Two of these hold each cylindrical electronics can, 84 mm across and under 2 kg, down on its cradles inside an underwater vehicle, including when the vehicle is turned over for service. From the can's axis, the cradle below ends 1 mm under the axis, and M5 threads in a deck 47 mm below lie 47.5 mm to either side; surrounding foam leaves 51 mm above the axis, 57 mm to the side and 22 mm along the can. It lives flooded in sea water, and 48 are made a year.

A half ring with two ears does the job: long M5 screws pass down through the ears and the cradle into the deck. The strap ends level with the can's axis, so 1 mm stays open above the cradle and the screws squeeze the can rather than the two plastics.

Polypropylene can't corrode, is lighter than water and is kind to the can's coating. It is routed from 12 mm sheet, well inside the 22 mm slot, and the screw holes are drilled on edge.

The crown is 7 mm thick and reaches 49 mm above the axis, 2 mm clear of the foam. The ears are 30 mm high, which keeps the screw heads below the crown, and end 53 mm out. That leaves 2.75 mm of plastic on each side of the 5.5 mm holes at the narrowest level. It is thin, but the screw pulls along it and not across.

The part in CadQuery (millimetres):

```python
"""Can strap. The origin is on the can's axis, with y up and z along the can."""

import cadquery as cq

PLATE = 12
CAN_D = 84
CRADLE_SCREW = 47.5
STRAP_EAR = 30
CLEAR = {2: 2.4, 2.5: 2.9, 3: 3.4, 4: 4.5, 5: 5.5, 6: 6.6}

half = CRADLE_SCREW + 5.5
side = [(half, 0), (half, STRAP_EAR), (41, STRAP_EAR), (22, 49)]

strap = (
    cq.Workplane("XY")
    .polyline(side + [(-x, y) for x, y in reversed(side)])
    .close()
    .extrude(PLATE / 2, both=True)
    .edges("|Z and >Y")
    .fillet(30)
    .edges(cq.selectors.BoxSelector((-42, STRAP_EAR - 1, -1), (42, STRAP_EAR + 1, 1)))
    .fillet(3.5)
)

can = cq.Workplane("XY").circle(CAN_D / 2).extrude(PLATE, both=True)

# A screw's through hole
screws = (
    cq.Workplane("XZ", origin=(0, STRAP_EAR, 0))
    .pushPoints([(way * CRADLE_SCREW, 0) for way in (-1, 1)])
    .circle(CLEAR[5] / 2)
    .extrude(STRAP_EAR)
)

result = strap.cut(can).cut(screws)
```
